As a wafer robot draws a wafer in, the rim meets two of these parts, one on each side, and is centred by them.

Datum: the middle of the part's seat, on the top face of its metal arm; x points away from the wafer.
- The arm is 11 mm wide. The seat is a groove across it, 14.05 mm long and 1 mm deep, with an M2 thread in the middle.
- The rim, up to 0.73 mm thick with its underside 5.5 mm up, must touch at x = −5, 7 mm from the middle along the arm. On the other arm the part is turned by 180°.
- Force: up to 36 N if the drive pushes at its peak.
- It must not chip silicon, and is moved to another seat when the wafer size changes.
- 120 a year.

Silicon chips against metal, so the tip is acetal: softer than the wafer, slippery and easy to mill.

The base is 14 mm long and sinks 1 mm into the groove. The groove keeps it from turning, so one M2 screw is enough and a change of wafer size is quick. The tip is symmetrical along the arm, which puts a contact corner in the right place on either side.

On the wafer's side a horn 2.7 mm thick rises to 9.5 mm, 4 mm above the wafer's underside, so a slightly raised rim still meets it. The base ends at 5.5 mm, level with that underside. The rim therefore pushes at the horn's root and hardly bends it: 36 N over 2.7 x 14 mm is about 1 MPa on average.

The corner itself does not bear the peak push unmarked. The rim touches it over 0.73 mm of height at most, and acetal yields at about 65 MPa, so 36 N crushes the corner until it bears on 0.55 mm²: a flat about 0.76 mm wide and 0.34 mm deep, which spoils the centring. After such a push the two tips must be swapped, which turns their unused corners to the wafer, or renewed if those are marked too.

A lower horn stands on the far side. Between the two, a 4.6 mm gap lets the screw's head down into a 4.4 mm counterbore, below the wafer.

The part in FreeCAD (millimetres):

```python
"""Tip. The wafer's rim meets the two tips as the blade draws back, and is centred."""

import FreeCAD as App
import Part
from FreeCAD import Vector

TIP_X = (-5, 3.8)
TIP_L = 14
TIP_BASE = 5.5
TIP_HORNS = (9.5, 7)
TIP_GAP = 4.6
TIP_SINK = 1
TIP_SCREW_Z = 3.3
CLEARANCE = {2: 2.4, 2.5: 2.9, 3: 3.4, 4: 4.5, 5: 5.5, 6: 6.6}
COUNTERBORE = {2: 4.4, 2.5: 5.2, 3: 6.2, 4: 7.8, 5: 9.5, 6: 11}


def both(width, middle=0):
    return middle - width / 2, middle + width / 2


def block(x, y, z):
    """A rectangle over the spans x and y, extruded through the span z."""
    return Part.makeBox(x[1] - x[0], y[1] - y[0], z[1] - z[0], Vector(x[0], y[0], z[0]))


tip = block(TIP_X, both(TIP_L), (-TIP_SINK, TIP_BASE))
tip = tip.multiFuse([
    block((TIP_X[0], -TIP_GAP / 2), both(TIP_L), (0, TIP_HORNS[0])),
    block((TIP_GAP / 2, TIP_X[1]), both(TIP_L), (0, TIP_HORNS[1])),
]).removeSplitter()

# its screw is sunk between the horns
head = Part.makeCylinder(COUNTERBORE[2] / 2, TIP_BASE - TIP_SCREW_Z, Vector(0, 0, TIP_SCREW_Z))
shank = Part.makeCylinder(CLEARANCE[2] / 2, TIP_BASE, Vector(0, 0, TIP_SCREW_Z - TIP_BASE))
tip = tip.cut(head.fuse(shank)).removeSplitter()

result = tip
Part.show(result)
```
